A quadcopter needs two 13-inch propellers that turn clockwise, seen from above, which makes 6,000 a year. Each gives 47.6 N at 8,700 rpm for about 1.05 N m, and must still pull at 80 km/h forward; the next rotor's axis is 424 mm away. Its hub stands on a flat face 18.8 mm across, on a 6 mm shaft that rises 25 mm above that face and ends in an M6 thread, and is clamped by a locknut up to 8 mm high over a washer, 16 mm across and 1.6 mm thick, with a spigot 11.6 mm across and 1 mm high on its underside.

At 80 km/h and 8,700 rpm the craft advances 153 mm a turn, so the pitch must be well above that. I take 203 mm, on three blades.

Beyond 47 mm radius the pitch sets the twist. Nearer the hub it can't: at 14 mm the pitch would ask for 67 degrees, and the 16 mm chord would stand 14.7 mm high, more than the hub. There the twist eases back to 21 degrees. The chord is greatest, 35 mm, at 47 mm radius, and the thickness falls from 5 mm at the root to 1.1 at the tip.

The hub is 22 mm across and 13 high, with a recess for the washer's spigot. With washer and nut it stacks to 22.6 mm at most, inside the shaft's 25. Pockets between the blades core it from below, so it cools evenly.

Glass-filled nylon is moulded from a gate at the centre, which feeds all blades alike and is drilled out to make the bore.

The part in build123d (millimetres):

```python
"""Propeller CW."""

import math
from build123d import *

PROP_PITCH, BLADES, HUB_D, HUB_H, PROP_BORE = 203, 3, 22, 13, 6
HUB_RECESS, HUB_POCKET_R, HUB_POCKET_H = (12, 1), (5.4, 8.4), 9
BLADE_Z, LEAD_SHARE, CAMBER, TRAILING_EDGE = 6.5, 0.4, 0.035, 0.7
ROOT_TWIST = {7: 12, 14: 21, 22: 30, 33: 35, 47: 33}  # further out the pitch sets the twist
BLADE = [(7, 14, 5), (14, 16, 4.7), (22, 22, 4.2), (33, 30, 3.7), (47, 35, 3.4), (62, 34, 3.1), (80, 31, 2.7), (97, 28, 2.4),
         (113, 24.8, 2.1), (130, 21.2, 1.8), (146, 17.5, 1.5), (156, 15, 1.3), (162, 12.8, 1.2), (164.8, 9.5, 1.1)]  # radius, chord, thickness


def rounded(points, radius=0):
    """The face of a polygon; a corner (x, y, r) has a radius of its own."""
    corners, anticlockwise = [], sum(a[0] * b[1] - a[1] * b[0] for a, b in zip(points, points[1:] + points[:1])) > 0
    points = points if anticlockwise else points[::-1]
    for before, at, after in zip(points[-1:] + points, points, points[1:] + points[:1]):
        p, r = Vector(at[:2]), at[2] if len(at) > 2 else radius
        a, b = (Vector(before[:2]) - p).normalized(), (Vector(after[:2]) - p).normalized()
        half = math.radians(a.get_angle(b)) / 2
        leg = r / math.tan(half)
        corners.append([p + a * leg, p + (a + b).normalized() * (r / math.sin(half) - r), p + b * leg] if leg > 1e-6 else [p])
    edges = []
    for this, following in zip(corners, corners[1:] + corners[:1]):
        if len(this) == 3:
            edges.append(Edge.make_three_point_arc(*this))
        if (following[0] - this[-1]).length > 1e-6:
            edges.append(Edge.make_line(this[-1], following[0]))
    face = Face(Wire(edges))
    return face if face.normal_at().Z > 0 else -face


def turned(profile):
    """The half section (radius, z) of a round piece, ready to revolve."""
    return Plane.XZ * rounded(profile)


def aerofoil(r, chord, thickness):
    """Points (y, z) of the back and of the face, from the leading edge, for a blade along +x that turns anticlockwise."""
    twist = math.radians(ROOT_TWIST[r]) if r in ROOT_TWIST else math.atan(PROP_PITCH / (2 * math.pi * r))
    back, face = [], []
    for k in range(11):
        t = (1 - math.cos(k * math.pi / 10)) / 2 if k < 5 else k / 10
        half = 5 * thickness * (0.2969 * math.sqrt(t) - 0.126 * t - 0.3516 * t ** 2 + 0.2843 * t ** 3 - 0.1036 * t ** 4)
        along, mean = (LEAD_SHARE - t) * chord, CAMBER * chord * (4 * t * (1 - t) - 1)
        for side, s in ((back, 1), (face, -1)):
            across = mean + s * half
            side.append((along * math.cos(twist) - across * math.sin(twist),
                         BLADE_Z + along * math.sin(twist) + across * math.cos(twist) + s * t * t * TRAILING_EDGE / 2))
    return back, face


def blade_section(r, chord, thickness):
    back, face = aerofoil(r, chord, thickness)
    points = [Vector(r, y, z) for y, z in back[::-1] + face[1:]]
    return Face(Wire([Edge.make_spline(points, parameters=list(range(len(points)))), Edge.make_line(points[-1], points[0])]))


clockwise = True

lean = HUB_H / 2 * math.tan(math.radians(1))
recess_r, recess_z = HUB_RECESS[0] / 2, HUB_H - HUB_RECESS[1]
with BuildPart() as blade:
    loft([blade_section(*row) for row in BLADE])
with BuildPart() as pocket:  # cores the hub between the blades
    with BuildSketch():
        r = sum(HUB_POCKET_R) / 2
        SlotArc(Edge.make_circle(r, start_angle=25, end_angle=95), HUB_POCKET_R[1] - HUB_POCKET_R[0])
    extrude(amount=HUB_POCKET_H, taper=1)
with BuildPart() as prop:
    revolve(turned([(PROP_BORE / 2, 0), (HUB_D / 2 - lean, 0), (HUB_D / 2, HUB_H / 2), (HUB_D / 2 - lean, HUB_H), (recess_r, HUB_H),
                    (recess_r - 0.1, recess_z), (PROP_BORE / 2, recess_z)]), Axis.Z)
    with PolarLocations(0, BLADES):
        add(blade.part)
        add(pocket.part, mode=Mode.SUBTRACT)
    if clockwise:
        mirror(about=Plane.XZ, mode=Mode.REPLACE)

result = prop.part
```
